Backbone of a robot thumb, which carries its own drive. Datum: the bend axis; z along the thumb, y to its back.

- Bends on two 3 mm journals in flanged bushes, 4 mm outside with 0.5 mm flanges, between ears 18.2 mm apart.
- Drive housing: 12 mm wide, z = 3.7 to 45, mounting face at y = -5, M2 threads at (x, z) = (-3.3, 40) and (3.3, 31).
- Its motor, 12 mm across on the line y = 3, runs on down past the bend axis.
- Tip joint: a 2 mm pin at (y, z) = (-2, 57), fixed here. The parts that turn on it are 10.3 mm wide. A spring wound round it, 7.4 mm across, rests one leg on the frame at z = 51.5.
- A cover clamps on a head 16.2 mm wide with its front at y = -7.5, by M1.6 screws from both sides at (-2.6, 54) and (-2.8, 48.4).
- Two 0.5 x 1 mm leads run the full length.
- Load: 10 N toward the back at (-16, 77).
- 500 a year, as light as possible.

The motor fills the middle of the bend axis, so no pin can pass through. I make the foot a block 17 mm wide with a channel for the motor, 12.6 mm wide with 6 mm radii at its floor and open to the back, and put a 4 mm bush hole in each side. With the bush flanges the foot measures 18 mm between the ears, which leaves 0.1 mm at each side.

From there a spine 12 mm wide and 2.5 mm thick runs up the front, and the drive lies on it between two shoulders. The tip load bends it with 10 N x 74 mm = 0.74 N m near the foot. With the lead groove cut out that is about 65 MPa, before the drive's own forces, so I mill it from 7075.

The head is 16.2 mm wide for the cover to clamp on, with a gap of 10.4 mm for the tip joint. The groove down the front, 1.5 mm square, takes both leads face to face.

The model, in CadQuery:

```python
"""Thumb frame."""

import math
import cadquery as cq

RUN = 0.05  # play of the drive housing at each shoulder
PIN, KNUCKLE_PIN = 2, 3  # the tip joint's pin, in an H7 hole, and the bend journals
LEAD_IN = 0.3
ROD_TAIL = -20
ROD_OVERRUN = 0.3
BEARING_W = 4
BEARING_Z = ROD_TAIL - ROD_OVERRUN
SCREW_COLLAR = 1
MOTOR_D = 12
MOTOR_THREAD = 5
MOTOR_Z = BEARING_Z - 2 * BEARING_W - SCREW_COLLAR
HOUSING_HALF = 6
HOUSING_BASE = 8
HOUSING_NOSE, HOUSING_TAIL = 7, MOTOR_Z - MOTOR_THREAD
HOUSING_SCREWS = [(3.3, 2), (-3.3, -7)]  # x, z in the drive's own axes
BORE_HALF = 5.2
THUMB_JOINT = (-2, 57)
THUMB_ROD_Y = 3
THUMB_ROD_IN = 38
SPINE_FRONT, FOOT_HALF, HEAD_HALF, HEAD_BACK, HEAD_GAP, HEAD_CHAMFER = -7.5, 8.5, 8.1, -0.9, 5.5, 0.8
MOTOR_PLAY = 0.3  # in its channel
LEAD_GROOVE = (1.5, 1.5)  # width and depth, down the front of the spine
SLEEVE_SCREWS = [(-2.6, 54), (-2.8, 48.4)]


def block(x, y, z):
    """A box between two limits on each axis."""
    return cq.Workplane(origin=(x[0], y[0], z[0])).box(x[1] - x[0], y[1] - y[0], z[1] - z[0], centered=False)


def cross_hole(at, d, half):
    """A reamed hole along x through a width of twice half, with a lead-in at both ends."""
    r, lead = d / 2, d / 2 + LEAD_IN
    return (
        cq.Workplane("XY", origin=(0, *at))
        .polyline([(-half - 2, 0), (-half - 2, lead), (-half, lead), (LEAD_IN - half, r), (half - LEAD_IN, r), (half, lead), (half + 2, lead), (half + 2, 0)])
        .close()
        .revolve(360, (0, 0, 0), (1, 0, 0))
    )


def tangent_point(u, v, r, side):
    """Where the line from (u, v) touches the circle of radius r round the thumb joint, on its back (1) or front (-1)."""
    du, dv = THUMB_JOINT[0] - u, THUMB_JOINT[1] - v
    a = math.atan2(dv, du) - side * math.asin(r / math.hypot(du, dv))
    return THUMB_JOINT[0] + side * r * math.sin(a), THUMB_JOINT[1] - side * r * math.cos(a)


CLEAR = {1.6: 1.8, 2: 2.2, 2.5: 2.7, 3: 3.4}  # clearance holes
SINK = {1.6: 2.5, 2: 4.5, 2.5: 4.8}  # countersinks
THUMB_SEAT_Y = THUMB_ROD_Y - HOUSING_BASE
THUMB_HOUSING_HOLES = [(-x, THUMB_ROD_IN + z) for x, z in HOUSING_SCREWS]

foot, head, motor = THUMB_ROD_IN + HOUSING_TAIL - RUN, THUMB_ROD_IN + HOUSING_NOSE + RUN, MOTOR_D / 2 + MOTOR_PLAY

# the spine, on which the cylinder lies between two shoulders
spine = (
    cq.Workplane("YZ", origin=(-HOUSING_HALF, 0, 0))
    .polyline([(SPINE_FRONT, -3.4), (THUMB_ROD_Y - motor, -3.4), (THUMB_ROD_Y - motor, foot), (THUMB_SEAT_Y, foot), (THUMB_SEAT_Y, head + 1), (SPINE_FRONT, head + 1)])
    .close()
    .extrude(2 * HOUSING_HALF)
    .edges("<Y and <Z")
    .fillet(1.5)
)
foot_block = (
    block((-FOOT_HALF, FOOT_HALF), (-4.3, 3.4), (-3.4, foot))
    .edges("|X and <Y")
    .fillet(1)
    .edges("|X and >Y")
    .fillet(3.3)
)
head_block = (
    cq.Workplane("YZ", origin=(-HEAD_HALF, 0, 0))
    .moveTo(SPINE_FRONT, head)
    .lineTo(HEAD_BACK, head)
    .lineTo(*tangent_point(HEAD_BACK, head, 2.2, 1))
    .tangentArcPoint(tangent_point(SPINE_FRONT, THUMB_JOINT[1] - 5, 2.2, -1), relative=False)
    .lineTo(SPINE_FRONT, THUMB_JOINT[1] - 5)
    .close()
    .extrude(2 * HEAD_HALF)
)

channel = block((-motor, motor), (THUMB_ROD_Y - motor, 20), (-5, foot)).edges("|Z").fillet(MOTOR_D / 2)
gap = block((-BORE_HALF, BORE_HALF), (-10, 5), (THUMB_JOINT[1] - HEAD_GAP, 70))
groove = block((-LEAD_GROOVE[0] / 2, LEAD_GROOVE[0] / 2), (SPINE_FRONT - 1, SPINE_FRONT + LEAD_GROOVE[1]), (-5, 70))
corner = (
    cq.Workplane("XY", origin=(0, 0, head - 1))
    .polyline([(HEAD_HALF - HEAD_CHAMFER, SPINE_FRONT), (HEAD_HALF, SPINE_FRONT), (HEAD_HALF, SPINE_FRONT + HEAD_CHAMFER)])
    .close()
    .extrude(71 - head)
)
sleeve_holes = (
    cq.Workplane("YZ", origin=(HEAD_HALF - 3.6, 0, 0))
    .pushPoints(SLEEVE_SCREWS)
    .circle(1.6 / 2)
    .extrude(4)
)

frame = (
    spine.union(foot_block)
    .union(head_block)
    .cut(channel)
    .cut(gap)
    .cut(groove)
    .cut(corner)
    .cut(corner.mirror("YZ"))
    .cut(cross_hole((0, 0), KNUCKLE_PIN + 1, FOOT_HALF))
    .cut(cross_hole(THUMB_JOINT, PIN, HEAD_HALF))
    .cut(sleeve_holes)
    .cut(sleeve_holes.mirror("YZ"))
)
frame = (
    frame.copyWorkplane(cq.Workplane("XZ", origin=(0, SPINE_FRONT, 0)))
    .pushPoints(THUMB_HOUSING_HOLES)
    .cskHole(CLEAR[2], SINK[2], 90, depth=3)
)

result = frame
```
